On each side of a firefighting robot a water standpipe stands beside a flat tower plate and needs a housing round its front, top, rear and bottom; the outer side gets a removable cover. Measure y rearward and z up from the robot's datum, and x outward from the tower plate. The 114.3 mm pipe rises at x 113, y 780 and leaves through the top. Two 88.9 mm inlets leave to the rear at x 113, z 795 and 940, and end at y 1,110. A 22 mm drain leaves the bottom at x 113, y 943, z 402, pointing down and 16 degrees to the rear. A guard plate closes the lower front and takes four M6 screws, 89 mm either side of the pipe's plane at z 938 and 1,045. Keep within x 0 to 240, y 590 to 1,090 and z 380 to 1,200. It lives in rain, soot and hose water; 60 a year.

One long strip can go round four sides of the pipe, so the housing is a single piece of 3 mm DC01, 226 mm wide, laser-cut and folded with four bends. Separate plates would need a welded seam at each of those corners. Bare DC01 rusts in rain and hose water, so the housing is painted after welding.

The top slopes 13 degrees toward the front, so water runs off. On that slope the upright pipe cuts an oval 117.3 mm long; a plain round hole of 120.3 mm clears it. The inlet and drain holes are only 0.3 mm over their pipes, because those are welded to the sheet.

At the front the strip stops in a 170 mm lip and leaves the rest open for the guard. Threads in 3 mm sheet would hold an M6 screw by three turns, so the lip has four 8.7 mm holes for press-in nuts. The bends have 5 mm inside radius.

The model, in CadQuery:

```python
"""Box wrap. x runs from the pipe's plane, 113 mm out from the tower plate; y and z run from the robot's datum."""

from math import atan2, cos, degrees, radians, sin, tan
import cadquery as cq

SIDES = (1, -1)
FORK_GAP, FORK_T = 150, 10
WELD_PLAY = 0.3
HULL_X = 520
PANEL_T = 3
CLINCH_D = 8.7  # hole for an M6 self-clinching nut
CLEAT_HOLE = 24
BOX_X = HULL_X + FORK_GAP + FORK_T
BOX_W = 226
BOX_LINE = [(597, 1090), (1030, 1190), (1075, 1010), (1075, 440), (900, 390)]
BOX_KNEE, BOX_LIP = (597, 910), 170
RISER_AT = (BOX_X + BOX_W / 2, 780)
RISER_D = 114.3
INLETS_Z = (795, 940)
STUB_D = 88.9
DRAIN_D = 22
DRAIN_RUN = 45


def polar(r, angle, centre=(0, 0)):
    return centre[0] + r * cos(radians(angle)), centre[1] + r * sin(radians(angle))


def heading(a, b):
    return degrees(atan2(b[1] - a[1], b[0] - a[0]))


def along(a, b, run, left=0):
    """The point that lies run from a toward b, and left of that line."""
    return polar(left, heading(a, b) + 90, polar(run, heading(a, b), a))


def round_corners(body, corners, r):
    """Fillet the edges along x that pass through corners (y, z)."""
    edges = [body.edges(cq.selectors.NearestToPointSelector((0, *p))).val() for p in corners]
    return body.newObject(edges).fillet(r)


def bent_strip(line, t, r, width):
    """A sheet with its outer face on line, its thickness to the left, and left-hand bends of inside radius r."""
    back = [along(line[0], line[1], 0, t)]
    for a, b, c in zip(line, line[1:], line[2:]):
        turn = (heading(b, c) - heading(a, b) + 180) % 360 - 180
        back.append(along(b, c, t * tan(radians(turn / 2)), t))
    back.append(along(line[-1], line[-2], 0, -t))
    strip = (
        cq.Workplane("YZ", origin=(-width / 2, 0, 0))
        .polyline([*line, *back[::-1]])
        .close()
        .extrude(width)
    )
    # inside of the bends first, so that the sheet stays whole at the sharp one
    strip = round_corners(strip, back[1:-1], r)
    return round_corners(strip, line[1:-1], r + t)


def on_slope(a, b, run):
    """A workplane on the sloping face from a to b, with y along it and z to its left."""
    return cq.Workplane(
        cq.Plane(
            origin=(0, *along(a, b, run)),
            xDir=(1, 0, 0),
            normal=(0, *polar(1, heading(a, b) + 90)),
        )
    )


GUARD_SCREW_X = BOX_W / 2 - CLEAT_HOLE
GUARD_SCREWS = [(s * GUARD_SCREW_X, z) for s in SIDES for z in (1045, 938)]
RISER_RUN = (RISER_AT[1] - BOX_LINE[0][0]) / cos(radians(heading(*BOX_LINE[:2])))

wrap = bent_strip([*BOX_LINE[::-1], (BOX_LINE[0][0], BOX_LINE[0][1] - BOX_LIP)], PANEL_T, 5, BOX_W)

# riser
wrap = (
    wrap.copyWorkplane(on_slope(*BOX_LINE[:2], RISER_RUN))
    .circle((RISER_D + 6) / 2)
    .cutBlind(-(PANEL_T + 1))
)

# inlets
wrap = (
    wrap.copyWorkplane(cq.Workplane("ZX", origin=(0, BOX_LINE[2][0], 0)))
    .pushPoints([(z, 0) for z in INLETS_Z])
    .circle((STUB_D + WELD_PLAY) / 2)
    .cutBlind(-PANEL_T)
)

# guard screws
wrap = (
    wrap.copyWorkplane(cq.Workplane("XZ", origin=(0, BOX_KNEE[0], 0)))
    .pushPoints(GUARD_SCREWS)
    .circle(CLINCH_D / 2)
    .cutBlind(-PANEL_T)
)

# drain, cut upward from the underside
wrap = (
    wrap.copyWorkplane(on_slope(BOX_LINE[4], BOX_LINE[3], DRAIN_RUN))
    .circle((DRAIN_D + WELD_PLAY) / 2)
    .cutBlind(PANEL_T)
)

result = wrap
```
